A board tray has four separate walls folded up from its floor, and they spring outwards. This part ties two of them together at an upright corner. Measure from the tray's outer corner, at its underside.

- The walls are 1.0 mm thick and meet at 90° in a butt joint.
- The floor's curved fold ends 2.0 mm up, and the rim is 50.8 mm up.
- A paper cover is glued over the corner straight afterwards, so the tie must hold at once.
- A lid slides over the covered walls with 0.35 mm to spare a side. The tie must use little of that.
- Load: the folds' spring-back, plus up to 5 N outwards on a wall when the box is handled.
- It stays in service from -196 to 40 °C, in damp air.
- Four go in each tray, 800,000 a year.

Thickness comes first, because anything on the corner eats into the lid's 0.35 mm. Kraft paper tape 0.05 mm thick takes a seventh of it even if it doesn't bed into the board.

Heat-seal tape grips as it is pressed on, so the tray can go straight to the cover. It is sheared from a 19 mm stock roll and folded lengthwise into two equal legs of about 9.5 mm.

The length is 48.8 mm, from the top of the floor's fold to the rim. That ties the whole straight part of the corner and keeps the tape off the curve, where it would not lie flat.

With 5 N on one leg, the glue carries 5 / (9.5 × 48.8) = 0.01 MPa and the tape 5 / (0.05 × 48.8) = 2 MPa. Its grip at -196 °C is still to be tested.

The model, in CadQuery:

```python
"""Base stay. The z axis is the tape's outer corner; z = 0 is the paper cover's underside, 0.1 mm below the board tray's."""

from math import pi
import cadquery as cq

INSIDE_HEIGHT = 50
BOARD = 1
PAPER = 0.1
TAPE = 0.05
FLOOR = PAPER + BOARD
HEIGHT = INSIDE_HEIGHT + 2 * FLOOR
SEAT = 0.1  # the base's rim lands in the lid's folds, this far under the ceiling
BASE_DEPTH = HEIGHT - FLOOR - SEAT
FOLD_R = BOARD  # a scored fold is squarer; the former needs this radius
EDGE_R = FOLD_R + BOARD
STAY_WIDTH = 19  # stock corner tape
STAY_LEG = (STAY_WIDTH - pi / 2 * 1.5 * TAPE) / 2 + 2 * TAPE

depth = BASE_DEPTH

section = (
    cq.Workplane("XY", origin=(0, 0, PAPER + EDGE_R))
    .moveTo(0, -STAY_LEG)
    .lineTo(0, -2 * TAPE)
    .tangentArcPoint((-2 * TAPE, 0), relative=False)
    .lineTo(-STAY_LEG, 0)
    .lineTo(-STAY_LEG, -TAPE)
    .lineTo(-2 * TAPE, -TAPE)
    .tangentArcPoint((-TAPE, -2 * TAPE), relative=False)
    .lineTo(-TAPE, -STAY_LEG)
    .close()
)
stay = section.extrude(depth - 2 * PAPER - EDGE_R)

result = stay
```
